- Keeps a roller cage from creeping out of the end of a linear guide.
- Datum: end face of a guide bar, at the centre of the roller row; y points into the bar.
- The bar fills y 0.4 to 7.9 mm and 2.5 mm up and down. It has an M2 thread at y 3.6, mid-height.
- The cage is an acetal strip, 2 mm wide about y 0.
- A fixed rail passes at y -0.4 and must not be touched.
- The moving table's roof is 2.5 mm above the row; the fixed body is 3 mm below it.
- Load is only the light push of a creeping cage.
- The guide is greased and open to room air.
- Yearly need: 12,000.

At 12,000 a year and almost no load, a blank from 1.5 mm stainless 304 strip is enough, and it needs no coating.

It is 6.4 × 4.8 mm with 0.8 mm corners. Centred on the M2 thread, it begins at y 0.4, flush with the bar. It therefore covers 0.6 mm of the cage's half-width and stays 0.8 mm from the rail. The height leaves 0.1 mm to the table's roof.

One 2.2 mm hole is countersunk to 4 mm, so the screw head lies flush. Only 1.3 mm of metal remains beside the hole, less than the sheet's thickness. Punching would bulge the edge, so the hole is drilled and countersunk in a jig after blanking.

The model, in CadQuery:

```python
"""Bar stopper, from the middle of the face that lies on the bar, which is at y 3.6 in the brief. Here x runs along the brief's y, and z away from the bar."""

import cadquery as cq

M2_CLEAR = 2.2  # the screw's through hole
STOPPER_T, STOPPER_H, STOPPER_R = 1.5, 4.8, 0.8
BAR_STOPPER_W = 6.4
STOPPER_HEAD = 3.8
STOPPER_RIM = 0.1
STOPPER_SINK_D = STOPPER_HEAD + 2 * STOPPER_RIM

plate = (
    cq.Workplane("XY")
    .box(BAR_STOPPER_W, STOPPER_H, STOPPER_T, centered=(True, True, False))
    .edges("|Z")
    .fillet(STOPPER_R)
    .faces(">Z")
    .workplane(origin=(0, 0, STOPPER_T))
    .cskHole(M2_CLEAR, STOPPER_SINK_D, 90)
)

result = plate
```
